- Job: carries a driven wheel of a 1.4 kg model car on its gear motor's shaft and turns it. 4,000 a year.
- Datum: the face against which the wheel seats. Distances run inboard from it, along the axis.
- Motor shaft: 6 mm, with a flat that leaves 5.5 mm. Its end lies at 6 mm, and the flat runs from 6 to 18 mm. The motor's fixed boss begins at 21 mm and must not be touched.
- Wheel: a hexagon pocket 12.15 mm across flats and 5 mm deep, with a 3 mm floor. An M4 × 8 screw comes through that floor from outside.
- Load: 0.45 N m at stall, in both directions, and about 4 N of wheel load at up to 333 rpm.
- The wheel must come off without disturbing the grip on the shaft.
- Dry rooms.

The wheel needs a hexagon and the shaft a round bore, so I turn the piece from 12 mm hexagon bar. Brass C360 cuts and taps cleanly.

The hexagon is 5.5 mm long, so it fills the 5 mm pocket and the wheel seats on its end face. Behind it the body is turned to 11.8 mm. At 19 mm overall it stops 2 mm short of the motor's boss.

A 6 mm bore, reamed 13.5 mm deep from the inboard end, leaves 0.5 mm beyond the shaft's end. The outer end is tapped M4 right through to the bore. The wheel screw reaches 5 mm in and stays 1 mm clear of the shaft.

An M3 cross hole 12.5 mm from the seat takes a set screw, near the middle of the flat. The wall there is 2.9 mm, nearly six threads. Stall puts 0.45 / 0.003 = 150 N at the shaft's surface. The wheel screw and the set screw work independently.

CAD program (build123d, mm):

```python
"""Coupler."""

from build123d import *

SHAFT_D = 6
HEX_AF, HEX_L = 12, 5.5  # 12 mm wheel hexagon
COUPLER_D, COUPLER_L, COUPLER_BORE_L, COUPLER_PILOT_D, COUPLER_PILOT_L = 11.8, 19, 13.5, 5.8, 14
SET_SCREW_D = 3
SET_SCREW_Z = 12.5
CHAMFER, HEX_LAND = 0.4, 0.1
UP = (Align.CENTER, Align.CENTER, Align.MIN)
CUT = Mode.SUBTRACT


def rounds(d, zs, at=((0, 0),), mode=Mode.ADD):
    with Locations(*[(x, y, min(zs)) for x, y in at]):
        Cylinder(d / 2, abs(zs[1] - zs[0]), align=UP, mode=mode)


def pin(d, start, way, length, mode=Mode.ADD):
    with Locations(Plane(start, z_dir=way)):
        Cylinder(d / 2, length, align=UP, mode=mode)


def outline(points, plane=Plane.XY):
    with BuildSketch(plane) as sketch:
        with BuildLine():
            Polyline(*points, close=True)
        make_face()
    return sketch.sketch


def turned(points, mode=Mode.ADD):
    """Revolves (radius, z) points about z."""
    revolve(outline(points, Plane.XZ), Axis.Z, mode=mode)


def hexagon(af, zs, mode=Mode.ADD, taper=0):
    with BuildSketch(Plane.XY.offset(zs[0])) as sketch:
        RegularPolygon(af / 2, 6, major_radius=False)
    extrude(sketch.sketch, amount=zs[1] - zs[0], taper=taper, mode=mode)


def hexagon_ends(af, zs):
    """Turned chamfers that take the corners off a hexagon."""
    r, more = af / 2 - HEX_LAND, 1.2
    turned([(0, zs[0]), (r, zs[0]), (r + more, zs[0] + more), (r + more, zs[1]), (0, zs[1])], Mode.INTERSECT)


r, bore = COUPLER_D / 2, SHAFT_D / 2
with BuildPart() as coupler:
    hexagon(HEX_AF, (0, HEX_L))
    hexagon_ends(HEX_AF, (0, HEX_L))
    turned([(0, HEX_L), (r, HEX_L), (r, COUPLER_L - CHAMFER), (r - CHAMFER, COUPLER_L), (0, COUPLER_L)])
    turned([(0, COUPLER_L), (bore + CHAMFER, COUPLER_L), (bore, COUPLER_L - CHAMFER), (bore, COUPLER_L - COUPLER_BORE_L), (0, COUPLER_L - COUPLER_BORE_L)], CUT)
    rounds(COUPLER_PILOT_D, (COUPLER_L - COUPLER_PILOT_L, COUPLER_L), mode=CUT)
    rounds(4, (0, COUPLER_L), mode=CUT)  # tapped M4 for the wheel screw
    pin(SET_SCREW_D, (0, 0, SET_SCREW_Z), (0, 1, 0), r, CUT)  # tapped M3 for the set screw

result = coupler.part
```
